Design the fixed support of a sprung arm that presses a distance wheel on a greenhouse pipe rail. All sizes start at the arm's pivot.
- Pivot: a shoulder screw with an M8 thread, level and across the travel, with a lock nut behind.
- The wheel's axle is 120 mm in front. Allow a 100 N sideways knock there.
- Stop: an M5 screw 30 mm in front, at pivot height. The arm swings 5 degrees each way.
- Spring: 30 N, pulling down on an M5 anchor 45 mm behind and 100 mm above.
- Support: an upright aluminium sheet, 2 mm thick, 84 mm behind. Screws can only come from its far side: two M5, 24 mm to the side of the arm's face, 15 and 85 mm above the pivot.
- Wet surroundings.
- 100 a year.

Pivot, stop and spring anchor all lie in one upright plane, and the support lies square to it. That is an angle with a single fold, laser-cut from S235 and zinc-plated.

- Thickness is 5 mm, because every fixing threads into the bracket itself: six turns of M5 and four of M8, with the lock nut to back the pivot. Nothing loose has to be held behind the sheet.
- The foot is 38 mm wide and 124 mm high, with its two screws 70 mm apart, one above the other. A sideways knock turns it about the upright line through both, so it is the width that steadies the arm: the flat of the foot reaches 14 mm to either side of the screws. 100 N x (120 + 84) mm / 14 mm = 1460 N, or 730 N a screw, which is little for an M5.
- The side plate reaches 42 mm in front of the pivot for the stop, and 112 mm up for the spring. Its upper front is cut away on a slant.
- A knock bends it most at the pivot hole: 100 N x 120 mm on (28 - 8) x 5² / 6 = 83 mm³, or 144 MPa against 235.

The model, in FreeCAD:

```python
"""Measuring bracket."""

import math
import FreeCAD as App
import Part
from FreeCAD import Vector

KEEPER_T = 5
BASE_T = 2
ODOMETER_Y = -206
FEELER_L = 120
FEELER_TAIL = 45
FEELER_STOP = 30
FEELER_SPRING = 100
FEELER_Y = ODOMETER_Y + FEELER_L
FEELER_FOOT_SCREWS = [(-24, 15), (-24, 85)]
X, Y, Z = Vector(1, 0, 0), Vector(0, 1, 0), Vector(0, 0, 1)


def folded(end, back, width, thickness, z):
    """Section of folded sheet: an L with its outer faces on x = 0 and y = back, bent round one centre."""
    inner, outer = thickness, 2 * thickness
    cx, cy = -outer, back - outer
    c = math.sqrt(0.5)
    p = [
        Vector(0, end, z),
        Vector(0, cy, z),
        Vector(cx, back, z),
        Vector(-width, back, z),
        Vector(-width, back - thickness, z),
        Vector(cx, back - thickness, z),
        Vector(-thickness, cy, z),
        Vector(-thickness, end, z),
    ]
    edges = [
        Part.LineSegment(p[0], p[1]).toShape(),
        Part.Arc(p[1], Vector(cx + outer * c, cy + outer * c, z), p[2]).toShape(),
        Part.LineSegment(p[2], p[3]).toShape(),
        Part.LineSegment(p[3], p[4]).toShape(),
        Part.LineSegment(p[4], p[5]).toShape(),
        Part.Arc(p[5], Vector(cx + inner * c, cy + inner * c, z), p[6]).toShape(),
        Part.LineSegment(p[6], p[7]).toShape(),
        Part.LineSegment(p[7], p[0]).toShape(),
    ]
    return Part.Face(Part.Wire(edges))


def holes(axis, centres, diameter, half=200):
    return [Part.makeCylinder(diameter / 2, 2 * half, c - axis * half, axis) for c in centres]


def make_measuring_bracket():
    back = -BASE_T - FEELER_Y
    top = FEELER_SPRING + 12
    bracket = folded(-FEELER_STOP - 12, back, 38, KEEPER_T, -12).extrude(Z * (top + 12))

    points = [(-50, 16), (0, 16), (FEELER_TAIL - 14, top), (-50, top), (-50, 16)]
    outline = Part.makePolygon([Vector(-10, y, z) for y, z in points])
    cuts = [Part.Face(outline).extrude(X * 20)]

    cuts += holes(X, [Vector(0, 0, 0)], 8)
    cuts += holes(X, [Vector(0, -FEELER_STOP, 0)], 5)
    cuts += holes(X, [Vector(0, FEELER_TAIL, FEELER_SPRING)], 5)
    cuts += holes(Y, [Vector(x, 0, z) for x, z in FEELER_FOOT_SCREWS], 5)
    return bracket.cut(cuts).removeSplitter()


result = make_measuring_bracket()
Part.show(result)
```
